Background: a plastic cover stands over a motor on a robot's moving platform, and the joint between them must keep out dust and splashes (IP54).

Dimensions from the motor's axis:
- The platform is flat out to 49.5 mm radius. The cover's flange is 99 mm across and its wall 82 mm.
- Six M3 screws on a 91 mm circle, evenly spaced, clamp the flange. The plastic allows only 0.25 N m on each.
- Inside, a cable clamp stands on the platform. Its corners reach 41.0 mm from the axis. The cover's wall makes room for it with a flat bay, 35 mm wide, whose outside lies 43 mm from the axis.
- On one side a rubber cable boot lies over the seal, its underside 1.2 mm above the platform.
- The seal is shaken at several g and must not creep out. The cover comes off to change the cable.
- Quantity: 300 a year.

The boot fixes the closed height at 1.2 mm. I use soft cork-nitrile sheet, 1.5 mm thick, to be squeezed by 20%. It is firm enough for the thin plastic flange to sit level on it, where soft foam would let the flange bend down at each screw.

Solid nitrile would be too stiff for these screws. At 0.25 N m an M3 screw pulls with about 0.25 / (0.2 x 0.003) = 420 N, so the six press the ring's 2230 mm2 with 1.1 MPa. Even at 50 Shore A, a band so wide and thin needs about 4 MPa for 20%. It would give only some 5% and stay 1.4 mm thick, 0.2 mm too high for the boot. In cork-nitrile the cork's cells close up, so the band needn't bulge to give way, and I order a grade that gives 20% at 1.1 MPa. It keeps part of that squeeze as a set, so a new ring goes in with each new cable.

The ring is 99 mm outside, flush with the flange. Its bore is 83 mm, which passes the clamp's corners by 0.5 mm and still leaves a band 8 mm wide under the flange, or 6 mm at the corners of the wall's bay. The 3.4 mm screw holes lie in the middle of that band, with 2.3 mm of sheet on each side. The screws therefore also hold the ring in place as the platform shakes, and it needs no groove or glue.

It is cut with a steel-rule die, holes included.

The model, in build123d:

```python
"""Can gasket."""

import math
from build123d import *

GASKET = 1.5  # soft cork-nitrile sheet, which closes to 1.2 at 1.1 MPa
CAN_FLANGE_D = 99
CAN_SCREW_R = 45.5
CAN_GASKET_BORE = 83
CLEAR = {3: 3.4, 4: 4.5, 5: 5.5, 6: 6.6, 8: 9}


def polar(r, degrees):
    return r * math.cos(math.radians(degrees)), r * math.sin(math.radians(degrees))


def circle_of(r, count, first=0):
    return [polar(r, first + k * 360 / count) for k in range(count)]


CAN_SCREWS = circle_of(CAN_SCREW_R, 6, 30)
thickness = GASKET
outline = Circle(CAN_FLANGE_D / 2)
window = Circle(CAN_GASKET_BORE / 2)
holes = [(CLEAR[3], CAN_SCREWS)]

with BuildPart() as part:
    with BuildSketch():
        add(outline)
        if window:
            add(window, mode=Mode.SUBTRACT)
        for d, places in holes:
            with Locations(*places):
                Circle(d / 2, mode=Mode.SUBTRACT)
    extrude(amount=thickness)

result = part.part
```
